- For 120 robots a year, one each.
- Side plate of the fork at the top of the front upright, where the forearm's elbow turns. A sheet guide for the cable conduit is also screwed to its outside.
- Datum: the elbow pivot; x runs down the upright, y across it.
- Shaft 40 mm; a cap 84 mm across is clamped on the outer face with 37 kN.
- Inner face 50 mm from the fork's middle.
- The tube below is 120 mm wide. Its wrapped end is 102 mm deep, starts at x = 177 and runs to x = 277.
- Conduit guide: four M6 screws at x = 89 and 187, y = 5 and -21.
- Load: up to 20 kN along the upright when the lift drive peaks with the arm high and far out.

Strength is easily had: 20 kN on the 25 x 62 mm left beside the bore is about 13 MPa. Thickness is set by the joint to the tube and by the threads.

I use 25 mm S235, cut by laser, 102 mm wide and round about the pivot. The flat face there still has a 48 mm radius inside its 3 mm rounded edge, enough for the cap. From x = 177 the inner face steps back 10 mm to lie on the tube, and 15 mm remain. Past x = 277 the plate runs out at 30° to a 2 mm edge, which leads the force gently into the weld.

The lower pair of M6 holes falls in the 15 mm part. Threads 10 mm deep with drill holes of 13 stop 2 mm before the tube. The drill's point takes another 1.5 mm and leaves 0.5, so the joint behind stays closed, but the depth must be held.

The 40 mm bore is cut after welding, in line with the other cheek's.

The part in OpenSCAD (millimetres):

```openscad
// Guide cheek.

$fn = 96;
eps = 0.01;

PITCH = 1;  // M6
CORE = 5;
LEAD_IN = 0.5;  // chamfer on seats, spigots and shaft ends
TUBE_W = 120;
FORK_GAP = 100;
CHEEK_T = 25;
CHEEK_W = 102;
CHEEK_BEVEL = 30;
CHEEK_LAND = 2;
CHEEK_R = 3;
CHEEK_NOSE = (CHEEK_T - (TUBE_W - FORK_GAP) / 2 - CHEEK_LAND) / tan(CHEEK_BEVEL);
SADDLE_LEG = 100;
FRONT_FORK = 177;
SHAFT_D = 40;
GUIDE_SCREWS_Y = [-5, 21];
UPPER_GUIDE_TABS = [89, 187];


module tapped(d, depth) {
    translate([0, 0, -depth])
        cylinder(d = d, h = depth + eps);
    translate([0, 0, -depth - 3 * PITCH])
        cylinder(d = CORE, h = depth + 3 * PITCH + eps);
}

// A bored seat with its lead-in.
module seat(d, depth) {
    translate([0, 0, -depth])
        cylinder(d = d, h = depth + eps);
    translate([0, 0, -LEAD_IN])
        cylinder(r1 = d / 2, r2 = d / 2 + LEAD_IN + eps, h = LEAD_IN + eps);
}

// Cross-section of the plate, its upper corners rounded.
module section() {
    hull() {
        translate([-CHEEK_W / 2, 0])
            square([CHEEK_W, CHEEK_T - CHEEK_R]);
        for (side = [-1, 1])
            translate([side * (CHEEK_W / 2 - CHEEK_R), CHEEK_T - CHEEK_R])
                circle(CHEEK_R, $fn = 48);
    }
}

module blank(end) {
    hull() {
        rotate_extrude($fn = 192)
            intersection() {
                section();
                square([CHEEK_W, CHEEK_T + 1]);
            }
        rotate([90, 0, 90])
            linear_extrude(end)
                section();
    }
}

// z = 0 is the face inside the fork; the step lies on the tube.
module cheek(root, leg) {
    step = (TUBE_W - FORK_GAP) / 2;
    end = root + leg + CHEEK_NOSE;

    difference() {
        blank(end);

        // step
        translate([root, -CHEEK_W / 2 - 1, -1])
            cube([end, CHEEK_W + 2, step + 1]);

        // bevelled nose
        rotate([90, 0, 0])
            linear_extrude(CHEEK_W + 2, center = true)
                polygon([
                    [root + leg - eps / tan(CHEEK_BEVEL), CHEEK_T + eps],
                    [end + eps, step + CHEEK_LAND - eps * tan(CHEEK_BEVEL)],
                    [end + eps, CHEEK_T + eps]
                ]);

        translate([0, 0, CHEEK_T])
            seat(SHAFT_D, CHEEK_T + 1);
    }
}

difference() {
    cheek(FRONT_FORK, SADDLE_LEG);
    for (x = UPPER_GUIDE_TABS, y = GUIDE_SCREWS_Y)
        translate([x, -y, CHEEK_T])
            tapped(6, 10);
}
```
